Volume is 1,500 a year for this small part, which gives a coil spring its seat on a tapping chuck's spindle and stops the sliding sleeve that the spring pushes.

Take the spindle's shoulder as zero. In front of it the spindle is 40.92 across, behind it 39.98. A 40 mm circlip, 46.3 across, has the front edge of its groove 2.0 behind the shoulder. Your part goes on from behind and is held between the two.

The spring is 42 inside and 46 outside, and presses backward on the front face with 35 to 42 N. The sleeve has a bore of 48.3 that opens to 55 in a flat step. When a hand pushes the sleeve fully back, that step must land on your part, while the 55 bore passes over it. At its rear end the sleeve narrows again to 50.5, and this mouth must pass over your part when the sleeve is put on from the front. Some coolant gets in.

A circlip alone is too narrow: at 46.3 across, its rim would never meet the sleeve's step, which starts at 48.3. A flat ring in front of it carries both spring and stop.

The outside is 50. That puts 0.85 of its radius behind the step, 0.55 after the chamfer, and leaves 2.5 all round inside the 55 bore. The 50.5 mouth allows no more: it passes with 0.25 all round. The 40.1 bore slides over the 39.98 journal but not over the 40.92 barrel, so the shoulder holds the ring from the front. A thickness of 2 fills the space up to the circlip.

The sleeve knocks on a narrow edge, so the ring is 42CrMo4, parted from tube, hardened and ground flat, then blackened. As a plain ring with both outer edges chamfered alike, it can go on either way round.

The part in CadQuery (millimetres):

```python
"""Seat ring."""

import cadquery as cq

EDGE = 0.3
SEAT_D, SEAT_BORE, SEAT_T = 50, 40.1, 2

result = (
    cq.Workplane("XY")
    .circle(SEAT_D / 2)
    .extrude(SEAT_T)
    .edges("%CIRCLE")
    .chamfer(EDGE)
    .faces(">Z")
    .workplane(origin=(0, 0, 0))
    .hole(SEAT_BORE)
)
```
